- Holds the pilot's camera in a racing drone and lets it tilt from level to 50° up, with a stop at each end. It is set by hand and then clamped.
- Datum: the tilt axis, midway between the cage walls; y aft, z up with the camera level, in mm.
- Walls: 3 thick, inner faces at ±11.1. Each has a 2.2 hole on the axis and an arc slot 2.4 wide at radius 6.4, running from straight aft through 108° over the top. M2 screws come in from outside.
- Walls' front edge: passes 9.6 from the axis. The lens must stay behind it at every tilt.
- Camera: case 19 x 19, 9.5 deep, with an M2 thread in each side 4.5 behind its front. The lens stands 10.5 ahead of the case, 10.4 across at its base and 10 at its rim.
- 100 a year. Crashes are frequent, so threads must survive many resettings.

If the camera pivoted on its own side threads, the lens would swing 15 mm out, far past the walls. The cradle therefore puts the case's front 3 mm behind the axis. The lens then reaches 7.5 mm ahead, and its 5 mm rim swings at √(7.5² + 5²) = 9.0 mm, inside the 9.6 mm limit.

The body is 22.2 mm wide, so the walls clamp it. The case room is 19.2 mm, which leaves cheeks of 1.5 mm. The camera's own screws are countersunk in them so that the walls lie flat. An 11.2 mm bore clears the lens.

Each side has two holes for heat-set M2 inserts, since threads cut in nylon would wear. One lies on the axis. The other's screw meets the slot's front end when level. A 2 mm peg meets the rear end at 50°.

The insert holes are 2.7 mm across, 0.3 mm less than the inserts' outside. At 3.0 mm the knurls would have nothing to bite, and the inserts could turn or pull out. If the inserts' maker gives another size, that one holds.

It is sintered PA12, built on its side so that the insert holes and pegs come out round.

The part in CadQuery (millimetres):

```python
"""Camera cradle. Takes a stock camera by its two side holes and the front of its case, and carries the threads and stops of the tilt"""

import math
import cadquery as cq

M2_HOLE = 2.2
FIT = 0.1  # play a side between the camera's case and the cheeks; the countersink's radius gets it too
EDGE = 0.4  # lead-in of the room for the case
HOLE_EDGE = 0.3  # chamfer at the pegs' tips
STANDOFF_L, CAGE_SQUEEZE = 22, 0.2  # length of the standoffs between the walls, and how much wider the gap is where the cradle sits
CAGE_GAP = STANDOFF_L + CAGE_SQUEEZE
TILT_SLOT_R, TILT_SLOT_W, TILT_SLOT_SPAN = 6.4, 2.4, 108
M2_INSERT, M2_INSERT_HOLE = (3, 4), 6  # heat-set: outside, length; depth of its hole
M2_INSERT_BITE = 0.3  # the hole is narrower than the insert by this much, so that the knurls hold
SUNK_SEAT = 4.4  # ISO 15065: the countersink that takes the head of the camera's M2 screw flush
CAMERA_W = 19
CAMERA_FRONT, CAMERA_HOLE = 3, 7.5  # behind the pivot: the cradle sets it back until its lens lies inside the side plates
CRADLE_BOSS, CRADLE_WALL_H, CRADLE_BORE, CHEEK_R = 6, 16.6, 11.2, 4
PEG_D, PEG_L = 2, 2.5
TILT_LOW = 0
TILT_HIGH = 50


def polar(radius, angle, about=(0, 0)):
    return about[0] + radius * math.cos(math.radians(angle)), about[1] + radius * math.sin(math.radians(angle))


def tangent(a, b):
    """Angle of the outward normal of the line that touches two circles (centre, radius), counterclockwise from a to b."""
    (ax, ay), ar = a
    (bx, by), br = b
    run = math.hypot(bx - ax, by - ay)
    return math.degrees(math.atan2(by - ay, bx - ax) - math.acos((ar - br) / run))


OVERRUN = math.degrees((TILT_SLOT_W - PEG_D) / 2 / TILT_SLOT_R)  # of a peg or an M2 screw, into the round end of the slot
PEG = polar(TILT_SLOT_R, TILT_HIGH - OVERRUN)  # meets the slot's rear end at full tilt
CLAMP_HOLES = [(0, 0), polar(TILT_SLOT_R, TILT_LOW + TILT_SLOT_SPAN + OVERRUN)]  # the pivot, and the screw that meets the slot's front end when level

half = CAGE_GAP / 2

# the outline runs taut around these, counterclockwise; a corner has no radius
outline = [
    ((0, -CRADLE_WALL_H / 2), 0),
    ((CAMERA_FRONT, -CRADLE_WALL_H / 2), 0),
    ((CAMERA_HOLE, 0), CHEEK_R),
    (PEG, CRADLE_BOSS / 2),
    ((CAMERA_FRONT, CRADLE_WALL_H / 2), 0),
    (CLAMP_HOLES[1], CRADLE_BOSS / 2),
    (CLAMP_HOLES[0], CRADLE_BOSS / 2),
]
profile = cq.Workplane("YZ").moveTo(*outline[0][0])
for before, here, after in zip(outline, outline[1:], outline[2:] + outline[:1]):
    centre, radius = here
    start = tangent(before, here)
    sweep = (tangent(here, after) - start) % 360
    profile = profile.lineTo(*polar(radius, start, centre))
    if radius:
        profile = profile.threePointArc(polar(radius, start + sweep / 2, centre), polar(radius, start + sweep, centre))
cradle = profile.close().extrude(half, both=True)

# the room for the case, with a lead-in
room = CAMERA_W / 2 + FIT
back = CAMERA_HOLE + CHEEK_R
cradle = cradle.cut(
    cq.Workplane("XY")
    .polyline([
        (-room, CAMERA_FRONT),
        (room, CAMERA_FRONT),
        (room, back - EDGE),
        (room + 2 * EDGE, back + EDGE),
        (-room - 2 * EDGE, back + EDGE),
        (-room, back - EDGE),
    ])
    .close()
    .extrude(CAMERA_W, both=True)
)
cradle = cradle.cut(cq.Workplane("XZ").circle(CRADLE_BORE / 2).extrude(CRADLE_BOSS, both=True))

for side in (-1, 1):
    # looks outward, with z up, so its x runs along y times side
    cheek = cq.Workplane(cq.Plane(origin=(side * half, 0, 0), xDir=(0, side, 0), normal=(side, 0, 0)))
    peg = (
        cheek.moveTo(side * PEG[0], PEG[1])
        .circle(PEG_D / 2)
        .extrude(PEG_L)
        .faces("<X" if side < 0 else ">X")
        .edges()
        .chamfer(HOLE_EDGE)
    )
    cradle = (
        cradle.union(peg)
        .copyWorkplane(cheek)
        .pushPoints([(side * y, z) for y, z in CLAMP_HOLES])
        .hole(M2_INSERT[0] - M2_INSERT_BITE, M2_INSERT_HOLE)
        .copyWorkplane(cheek)
        .pushPoints([(side * CAMERA_HOLE, 0)])
        .cskHole(M2_HOLE, SUNK_SEAT + 2 * FIT, 90, M2_INSERT_HOLE)
    )

result = cradle
```
